Close the room under the ride's seat from below, so that nobody can reach the lift. Nothing stands on this piece.

Datum is the turning axis, y rearward. It goes against the underside of a steel plate at z 1,000, whose front edge is at y 44 up to x ±250 and slants back to y 70 at x ±378. That plate has a window from x −130 to 130, y 80 to 190, also to be covered, and tapped M6 holes at (±150, 62) and (±146, 150). Fixed side skins have inner faces at x ±390. Their front walls start at z 1,000, with inner faces from y −78 at x ±275 to y −70 at x ±386, and slope forward as they rise: at x ±275 the outer face goes from y −84 to y −106 at z 1,022. Between them an apron, 542 mm wide with its rear face at y −106, slides up and down: don't touch it, and leave no finger gap. Post flanges occupy the same underside behind a line from (±260, 48) to (±376, 79), and outboard of one from (±260, 48) to (±208, 241). Hollow leg skins stand round the posts, up to z 998, and reach further forward than the plate does there.

Indoors; 50 a year.

It's a cover without load, so 1.2 mm S235 sheet is enough. Laser cutting gives the irregular outline in one pass. The only bends are the two tabs at the front corners. They are folded with a hand tool, because the sheet runs on flat beside them.

The front edge lies at y −102, 4 mm behind the sliding apron, and is 544 mm wide to match it. The sides reach x ±386, again 4 mm from the skins. Along the skins' front walls the gap is about 2 mm.

Each front corner has a tab, because the skins' walls slope up from the sheet there. Beside the x ±272 edges of a flat sheet, behind the apron, a three-cornered hole about 22 mm wide and high stays open. It lets a 12 mm finger in under the moving seat. The tabs run from y −102 to −80, with their outer faces at x ±272, and stand 15 mm high from the sheet's underside. That leaves about 5 mm. Higher tabs could meet the seat pan, whose edge comes down to z 1,014 beside them when the seat lands hard on its buffers. A 4 mm notch behind each tab frees its bend.

Behind, the outline steps round the post flanges and runs back to y 200, past the window. The steel plate closes most of what lies further out. Slots stay open at its front edge, up to 8 mm wide, and round its front corners, 12 mm wide. They lead only into the hollow legs, whose skins end 0.8 mm below the sheet.

Four 6.6 mm holes take M6 screws from below, so the sheet can come off. About 146 mm of it overhangs the plate's front edge. That's acceptable because nobody can step there.

CAD program (build123d, mm):

```python
"""Hip sill. It shuts the room under the seat from below. The apron slides past its front edge.
x and y are the brief's; z 0 is the sheet's underside, at z 998.8 in the brief."""

from build123d import *

def both(points):
    """Points of the left half, and their mirror images."""
    return [*points, *((-p[0], *p[1:]) for p in reversed(points) if p[0])]


def outline(corners, radius=0):
    """A sketch through corners (x, y), rounded by radius, or (x, y, radius of their own)."""
    if sum(a[0] * b[1] - a[1] * b[0] for a, b in zip(corners, [*corners[1:], corners[0]])) < 0:
        corners = corners[::-1]
    with BuildSketch() as sketch:
        Polygon(*[c[:2] for c in corners], align=None)
        for c in corners:
            if r := c[2] if len(c) > 2 else radius:
                fillet(sketch.vertices().sort_by_distance((c[0], c[1], 0))[0], r)
    return sketch.sketch


def plate(shape, thickness, holes=(), windows=()):
    """A flat piece on z = 0. holes: (diameter, centres)."""
    with BuildPart() as piece:
        with BuildSketch():
            add(shape)
            for cut in windows:
                add(cut, mode=Mode.SUBTRACT)
            for diameter, centres in holes:
                with Locations(*centres):
                    Circle(diameter / 2, mode=Mode.SUBTRACT)
        extrude(amount=thickness)
    return piece.part


CLEAR = {3: 3.4, 4: 4.5, 5: 5.5, 6: 6.6, 8: 9, 10: 11, 12: 13.5}
COVER_T = 1.2
SILL_SCREWS = both([(150, 62), (146, 150)])
APRON_Y = -106
GUARD_GAP = 4
FRONT_Y = APRON_Y + GUARD_GAP
TAB_X, TAB_REAR, TAB_H, BEND_R = 272, -80, 15, 1.5  # upturned tabs: outer face, rear end, height from the underside, inner radius

# The flat stops short of the tabs' faces, so that a notch behind each tab frees its bend
shape = outline(both([(268, FRONT_Y, 0), (268, -76, 2), (386, -68), (386, 72), (252, 36), (216, 60), (166, 200)]), 4)
flat = plate(shape, COVER_T, [(CLEAR[6], SILL_SCREWS)])

# The front strip with both tabs, as seen from the front
section = outline(both([(TAB_X, 0, BEND_R + COVER_T), (TAB_X, TAB_H), (TAB_X - COVER_T, TAB_H), (TAB_X - COVER_T, COVER_T, BEND_R)]))

with BuildPart() as sill:
    add(flat)
    with BuildSketch(Plane.XZ.offset(-TAB_REAR)):
        add(section)
    extrude(amount=TAB_REAR - FRONT_Y)

result = sill.part
```
